The sliding half of a pruner's telescopic pole carries the cutting head and houses the drive. 12,000 a year.

Datum: rear end, x forward; y and z from the axis, z sideways.

- Slides in a 23.6 mm tube and a keyed guide: 22.3 mm round, with a flat at z = −9.2.
- A 7.9 mm lock pin enters from +y, at x = 140, 344, 548 or 752, and pushes lengthwise with 3.2 kN.
- Front end stops in the head's 22.1 mm socket at x = 878. Two 4 mm rivets cross at x = 841 and 871, y = 1.3.
- A rear guide bush is held by a 3 mm cross pin at x = 8, y = −4.5.
- Inside, a slider has a flat base, 14.6 mm wide, at y = −1.1, and a back of 9.3 mm radius about y = −0.3. Bar guides, also 14.6 mm wide, run below y = −2.5. A 5 mm catch works between the two.
- Light, for overhead use in rain.

Everything that slides needs a constant section, so an extrusion in 6061-T6 does the guiding at no cost per feature. It is sawn, drilled in a jig and anodised.

The outside is 21.9 mm with a flat at 9 mm, which keeps the holes facing the lock pin.

Two ledges inside, 1.2 mm thick and 11.6 mm apart, carry the slider above and hold down the bar guides below, with 0.1 mm of play to each. The catch reaches through between them.

The walls are 1.5 mm at the sides and at the flat. The bore is set 0.3 mm away from the index holes, which makes the wall 1.8 mm where the lock pin enters and 1.2 mm opposite. At the holes the pin bears with 3,200/(7.9 × 1.8) = 225 MPa on the thicker wall alone. That is the tube's hardest-worked spot, and it should be tested. The 8.2 mm holes let the pin drop in easily.

The model, in CadQuery:

```python
"""Inner tube."""

import cadquery as cq

INNER_D, INNER_BORE, INNER_START, INNER_END = 21.9, 18.9, 738, 1616
INNER_FLAT, BORE_FLAT, BORE_Y = 9, 7.5, -0.3  # key flat on the far side; the wall is thickest at the index holes
LEDGE_Y, LEDGE_T, LEDGE_GAP = -1.2, 1.2, 11.6  # the slider runs on two ledges, the bar guides under them
LOCK_X, PITCH, LENGTHS = 878, 204, 4
BUSH_PIN_AT, BUSH_PIN_D = (8, -4.5), 3  # through both walls of the inner tube
LOCK_HOLE = 8.2
BRACKET_X = 1570
BRACKET_RIVETS = [(9, 1.3), (39, 1.3)]
BRACKET_RIVET_HOLE = 4.2
INDEX_X = [LOCK_X + k * PITCH for k in range(LENGTHS)]
LENGTH = INNER_END - INNER_START


def keyed(d, flat):
    """A round bar along X with a flat on the far side."""
    key = cq.Workplane("YZ").center(0, -flat - d / 2).rect(d, d).extrude(LENGTH)
    return cq.Workplane("YZ").circle(d / 2).extrude(LENGTH).cut(key)


def inner_bore():
    flat = cq.Workplane("YZ").center(0, -BORE_FLAT - 10).rect(20, 20).extrude(LENGTH)
    ledges = (
        cq.Workplane("YZ")
        .center(LEDGE_Y - LEDGE_T / 2, 0)
        .rarray(1, LEDGE_GAP + 10, 1, 2)
        .rect(LEDGE_T, 10)
        .extrude(LENGTH)
    )
    ledge_corners = cq.selectors.BoxSelector(
        (-1, LEDGE_Y - LEDGE_T - 0.1, -INNER_D), (LENGTH + 1, LEDGE_Y + 0.1, INNER_D)
    )
    return (
        cq.Workplane("YZ")
        .center(BORE_Y, 0)
        .circle(INNER_BORE / 2)
        .extrude(LENGTH)
        .cut(flat)
        .cut(ledges)
        .edges("|X")
        .edges(ledge_corners)
        .fillet(0.3)
    )


index_holes = (
    cq.Workplane("XZ")
    .pushPoints([(x - INNER_START, 0) for x in INDEX_X])
    .circle(LOCK_HOLE / 2)
    .extrude(-40)
)
rivet_holes = (
    cq.Workplane("XY")
    .pushPoints([(BRACKET_X + x - INNER_START, y) for x, y in BRACKET_RIVETS])
    .circle(BRACKET_RIVET_HOLE / 2)
    .extrude(20, both=True)
)
bush_pin_hole = cq.Workplane("XY").center(*BUSH_PIN_AT).circle(BUSH_PIN_D / 2).extrude(20, both=True)

result = (
    keyed(INNER_D, INNER_FLAT)
    .cut(inner_bore())
    .cut(index_holes)
    .cut(rivet_holes)
    .cut(bush_pin_hole)
)
```
